Two control boards lie under an access cover in a vehicle's rear end. When it is open, tools and loose plugs can fall on them. They need protection that comes off quickly.

The datum is the centre of the boards' base plate, on its top face. The plate is 2 mm thick, 368 mm long in x and 110 mm wide in y.

- The boards cover x ±145, y ±40.
- Their plugs and bent cables stand up to 54 mm high. Most cables leave along y, on both sides.
- One cable comes straight down from above at x -55, y 31. It is 5 mm thick and needs a grommet for a 16 mm hole.
- M5 threads are ready in the ledge below, at x ±173, y ±35. The base plate has 5.5 mm holes over them, and no other screws hold it.
- Other units stand beyond x ±197.

The space is dry and filled with nitrogen, but it shakes. Three a year.

Things fall from above and the cables leave along y, so I cover the top and the two x ends and leave the y sides open. One hat-shaped sheet does this without a joint.

Inside it is 316 mm long, 13 mm clear of the boards at each end, and 62 mm high, 8 mm over the tallest cable. It is as wide as the base plate, 110 mm, and so overhangs the boards by 15 mm on each open side.

The feet reach x ±182. That puts metal round the M5 screws and keeps 15 mm from the neighbours. Four 5.5 mm holes take the screws, which hold the base plate too. While the hood is off, they go back in without it, or the boards lie loose.

Galvanised sheet of 2 mm is stiff enough not to drum, and in a dry space needs no paint. It is laser cut and folded, feet first. A 16 mm hole in the top lets the single cable drop straight to its plug. But a closed hole would keep the hood on the cable until the plug is pulled and threaded out, so it would not come off quickly. A slot 6 mm wide therefore runs from the hole to the edge at y 55. With the grommet pushed up out of the hole, the 5 mm cable slips out sideways, still plugged in. The hole ends at y 39 and the boards at y 40, so the slot lies almost wholly beyond them.

The part in OpenSCAD (millimetres):

```openscad
// Board hood.

$fn = 96;
eps = 0.01;

SOCKET_X = 70;
TRAY_T = 2;
STRAP_FOOT = 24;
HOOD_GROMMET = 16;
HOOD_SLOT = 6;  // lets the 5 mm cable out sideways, still plugged in
CONTROLS_X = -15;
PLATE_W = 110;
HOOD_SPAN = 316;
HOOD_H = 62;
HOOD_HOLES = [for (x = [-1, 1], y = [-1, 1]) [x * (HOOD_SPAN / 2 + STRAP_FOOT - 9), y * 35]];
PLUG_ROW = 31;
HOOD_EYE = [-SOCKET_X - CONTROLS_X, PLUG_ROW];
CLEAR = [[3, 3.4], [4, 4.5], [5, 5.5], [6, 6.6], [8, 9], [10, 11], [12, 13.5], [16, 17.5]];  // ISO 273, medium

// Points of a quarter bend, from angle a to angle b.
function arc(centre, radius, a, b, steps = $fn / 4) =
    [for (i = [0:steps]) let (t = a + (b - a) * i / steps) centre + radius * [cos(t), sin(t)]];

// The section of a bent sheet in the shape of a hat; thick is also the radius inside each bend.
module hat_section(span, high, thick) {
    x = span / 2 + thick;
    top = high + thick;
    foot = span / 2 + STRAP_FOOT;
    shoulder = [x - 2 * thick, top - 2 * thick];
    ankle = [x + thick, 2 * thick];
    half = concat(
        arc(shoulder, 2 * thick, 90, 0),
        arc(ankle, thick, 180, 270),
        [[foot, thick], [foot, 0]],
        arc(ankle, 2 * thick, 270, 180),
        arc(shoulder, thick, 0, 90)
    );
    polygon(concat(half, [for (i = [len(half) - 1:-1:0]) [-half[i][0], half[i][1]]]));
}

// A strap or hood of hat section along x, span and high inside.
module hat(span, high, wide, spots, screw, thick = TRAY_T) {
    difference() {
        rotate([90, 0, 0])
            linear_extrude(height = wide, center = true)
                hat_section(span, high, thick);
        for (p = spots)
            translate([p[0], p[1], -eps])
                cylinder(d = lookup(screw, CLEAR), h = high + thick + 2 * eps);
    }
}

difference() {
    hat(HOOD_SPAN, HOOD_H, PLATE_W, HOOD_HOLES, 5);
    translate([HOOD_EYE[0], HOOD_EYE[1], 0]) {
        cylinder(d = HOOD_GROMMET, h = 2 * HOOD_H);
        translate([-HOOD_SLOT / 2, 0, 0])
            cube([HOOD_SLOT, PLATE_W / 2, 2 * HOOD_H]);  // out past the edge
    }
}
```
